- Job: store coolant in a workshop machine. Two stand side by side, one for new coolant and one for used.
- Capacity: at least 18 L at the full mark. The level is read from the front, through slots in a steel panel from 41 to 350 mm above the floor.
- Bay for both: 442 mm wide, 349 mm deep, 500 mm high. They go in from behind, one after the other, through an opening 398 mm wide. A cover then closes it. A wedge on the cover stands between the tanks' rear corners, from 320 to 360 mm above the floor. It is 28 mm deep, 44 mm wide at the cover and 11 mm wide at its tip.
- Cap: sits centrally on top. It needs a 100 mm neck with its lip 428 mm above the floor, and one thread of 6 mm pitch, 104.4 mm over the crest, centred from 4 to 12.7 mm below the lip. A gasket of 86 × 99 mm presses on the lip.
- All pipes pass through the cap. The inside is vented.
- Water and glycol, at up to 100 °C in the used tank.
- 4,000 a year.

The level must show through the wall, so I use natural HDPE, blow moulded with a 3 mm wall. Blow moulding forms the neck and its thread in the same shot.

The body is 200 × 336 × 404 mm. It holds about 21 L at the top slot and 24 L brimful. Two tanks leave 42 mm of the bay's width, or three gaps of 14 mm. In place, a tank reaches 8 mm behind the edge of the opening, and the gaps let it shift over to get in.

Flat walls bulge. Coolant 350 mm deep presses on the foot with 3.7 kPa, day after day, so four hoop ribs, 10 mm deep, run round the body between 75 and 285 mm up. After creep the sides may bulge an estimated 12 mm, so two full tanks could touch; this must be tested.

Corners have a 28 mm radius, so the wall thins less there. In place, the rear corners clear the cover's wedge by 0.9 mm; a smaller radius would soon touch it.

HDPE is good for about 80 °C, short of the 100 °C asked. The coolant must cool before it enters the used tank.

The part in CadQuery (millimetres):

```python
"""Tank."""

from math import radians, tan
import cadquery as cq

TANK_W = 200
TANK_D = 336
TANK_H = 404
TANK_R = 28
TANK_WALL = 3
RIB_Z, RIB_R, RIB_DEEP, RIB_EDGE = (75, 145, 215, 285), 16, 10, 8  # hoops against bulging
MOUTH_D = 100
MOUTH_H = 24
PITCH, THREAD_H, THREAD_W, THREAD_FLANK, THREAD_TOP, THREAD_FROM, THREAD_TO = 6, 2.2, 3, 15, 4, 10, 530  # the neck's thread; angles round it


def thread_z(angle):
    """The middle of the neck's thread, from the lip."""
    return -THREAD_TOP - PITCH * (THREAD_TO - angle) / 360


def flank(out):
    """The thread's bearing flank, out from the neck."""
    return MOUTH_D / 2 + out, out * tan(radians(THREAD_FLANK)) - THREAD_W / 2


def neck_thread():
    (root, low), (crest, high) = flank(-0.5), flank(THREAD_H)
    helix = cq.Wire.makeHelix(PITCH, thread_z(THREAD_TO) - thread_z(THREAD_FROM), MOUTH_D / 2)
    return (
        cq.Workplane("XZ")
        .polyline([(root, low), (crest, high), (crest, high + 1), (root, low + THREAD_W + 0.4)])
        .close()
        .sweep(cq.Workplane(obj=helix), isFrenet=True)
    )


def tank_form(inset, over=0):
    """The tank's outside, or a skin that lies inset within it; the mouth runs on by over."""
    mouth, lip, out = MOUTH_D / 2 - inset, TANK_H + MOUTH_H, RIB_R - RIB_DEEP
    r = TANK_R + out
    flat_x, flat_y = TANK_W / 2 - TANK_R, TANK_D / 2 - TANK_R
    path = (
        cq.Workplane("XY")
        .moveTo(flat_x + r, -flat_y)
        .line(0, 2 * flat_y)
        .tangentArcPoint((-r, r))
        .line(-2 * flat_x, 0)
        .tangentArcPoint((-r, -r))
        .line(0, -2 * flat_y)
        .tangentArcPoint((r, -r))
        .line(2 * flat_x, 0)
        .tangentArcPoint((r, r))
        .wire()
    )
    hoop = cq.Workplane("XZ", origin=(flat_x + r, -flat_y, 0)).circle(RIB_R + inset).sweep(path)

    form = (
        cq.Workplane("XY", origin=(0, 0, inset))
        .box(TANK_W - 2 * inset, TANK_D - 2 * inset, TANK_H - 2 * inset, centered=(True, True, False))
        .edges()
        .fillet(TANK_R - inset)
    )
    for z in RIB_Z:
        form = form.cut(hoop.translate((0, 0, z)))
    # the rims of the hoops
    form = (
        form.edges()
        .filter(lambda e: 1 < min(abs(e.Center().z - z) for z in RIB_Z) < RIB_R + inset)
        .fillet(RIB_EDGE - inset)
    )

    neck = cq.Workplane("XY", origin=(0, 0, TANK_H - 10)).circle(mouth).extrude(MOUTH_H + 10 + over)
    form = (
        form.union(neck)
        .edges("%CIRCLE")
        .filter(lambda e: abs(e.Center().z - (TANK_H - inset)) < 0.1)
        .fillet(3 + inset)
    )
    if not inset:
        thread = neck_thread().rotate((0, 0, 0), (0, 0, 1), THREAD_FROM)
        form = form.union(thread.translate((0, 0, lip + thread_z(THREAD_FROM))))
    return form


result = tank_form(0).cut(tank_form(TANK_WALL, 1))
```
